This seals the battery hatch of a survey boat to IP67, in salt water and sun; 150 a year. The cover is a thin flat plate, held by only four M4 screws, so the seal must push back gently.

Take x aft from the middle of the cover's front edge. The cover is 162 mm long. Its sides are arcs of 544 mm radius centred at x 336, 342 mm beyond the centre line, and its corners have radii of 60 mm in front and 24 mm behind. Below it, the hull has a recess 6 mm deep whose floor runs from 5 to 22 mm inside the cover's edge. Screws stand at x 11 and 151 on the centre line, and at x 147, y ±148. Each goes into a nut with a 10 mm round head, 6 mm high, on which the cover seats. Water can creep down the screws, so they count as outside.

Four screws cannot press a solid rubber ring evenly, so I use soft closed-cell EPDM sponge, cut from sheet in one closed ring with no joint to leak.

The ring is 10 mm thick. The cover stops on the nut heads 6 mm above the recess floor, so the sponge is squeezed by 40 % at the screws and has travel left where the cover bows between them. The band is 6 mm wide, from 5.5 to 11.5 mm inside the cover's edge. At 20 kPa for a quarter squeeze, that pushes back with 0.12 N per millimetre. At 40 % the air in the cells makes it about twice as stiff a push, 0.24 N per millimetre. Round some 800 mm of ring that is at most 190 N, or about 50 N a screw, which is still little for an M4.

At each screw the band loops inboard round the nut, 1 mm clear of its head and 5 mm wide, so the screw hole stays on the wet side of the seal.

The model, in build123d:

```python
"""Fore gasket, under the cover, here called the fore plate. x runs aft from the boat's stem, so the cover's front edge lies at x = 119; z = 0 is the gasket's underside."""

import math
from build123d import *

LENGTH, HALF_BEAM = 936, 250
NOSE_R, SHOULDER_X = 97, 455  # plan at the chine: a round stem, and long shoulders that run into parallel sides
TRANSOM_R, QUARTER_R = 900, 20
DECK_IN = 40
SHOULDER_R = ((SHOULDER_X - NOSE_R) ** 2 / (HALF_BEAM - NOSE_R) + HALF_BEAM + NOSE_R) / 2
NOSE_ANGLE = math.atan2(SHOULDER_R - HALF_BEAM, SHOULDER_X - NOSE_R)
LAND = 22
GASKET_IN = 5.5
GASKET_W = 6
HATCH_GASKET_T = 10
NUT_HEAD_D = 10
FORE_X0, FORE_X1, FORE_MARGIN, FORE_FRONT_R, FORE_BACK_R = 119, 281, 8, 60, 24
FORE_CORNER_SCREW = (266, 148)  # one in each aft corner; the other two screws stand on the centre line
HATCH_R = 14
SIDES = (-1, 1)
BUTTON_SCREWS = [(FORE_X0 + LAND / 2, 0), (FORE_X1 - LAND / 2, 0)]
FORE_SCREWS = [*BUTTON_SCREWS, *[(FORE_CORNER_SCREW[0], s * FORE_CORNER_SCREW[1]) for s in SIDES]]


def plan(inset, stern=LENGTH, quarter=QUARTER_R):
    """The hull's outline, so far inside the chine."""
    r, half = NOSE_R - inset, HALF_BEAM - inset
    nose = (NOSE_R - r * math.cos(NOSE_ANGLE), r * math.sin(NOSE_ANGLE))
    turn = math.asin((half - quarter) / (TRANSOM_R - quarter))
    side_end = (stern - TRANSOM_R + (TRANSOM_R - quarter) * math.cos(turn), half)
    corner = (stern - TRANSOM_R + TRANSOM_R * math.cos(turn), TRANSOM_R * math.sin(turn))
    nose_p, side_end_p, corner_p = [(x, -y) for x, y in (nose, side_end, corner)]
    with BuildSketch() as outline:
        with BuildLine():
            ThreePointArc(nose_p, (inset, 0), nose)
            RadiusArc(nose, (SHOULDER_X, half), SHOULDER_R - inset)
            Line((SHOULDER_X, half), side_end)
            RadiusArc(side_end, corner, quarter)
            ThreePointArc(corner, (stern, 0), corner_p)
            RadiusArc(corner_p, side_end_p, quarter)
            Line(side_end_p, (SHOULDER_X, -half))
            RadiusArc((SHOULDER_X, -half), nose_p, SHOULDER_R - inset)
        make_face()
    return outline.sketch


def fore_outline(inset):
    """The fore plate's edge, or a line so far inside it."""
    deck = plan(DECK_IN + FORE_MARGIN + inset)
    with BuildSketch() as outline:
        add(deck)
        with Locations(((FORE_X0 + FORE_X1) / 2, 0)):
            Rectangle(FORE_X1 - FORE_X0 - 2 * inset, 2 * HALF_BEAM, mode=Mode.INTERSECT)
        fillet(outline.vertices().group_by(Axis.X)[0], FORE_FRONT_R - inset)
        fillet(outline.vertices().group_by(Axis.X)[-1], FORE_BACK_R - inset if inset < LAND else HATCH_R)
    return outline.sketch


outline = fore_outline
screws = FORE_SCREWS

outer, inner = outline(GASKET_IN), outline(GASKET_IN + GASKET_W)
with BuildPart() as rubber:
    with BuildSketch():
        add(outer)
        add(inner, mode=Mode.SUBTRACT)
        with Locations(*screws):
            Circle(LAND / 2)
            Circle(NUT_HEAD_D / 2 + 1, mode=Mode.SUBTRACT)
        add(outer, mode=Mode.INTERSECT)
    extrude(amount=HATCH_GASKET_T)

result = rubber.part
```
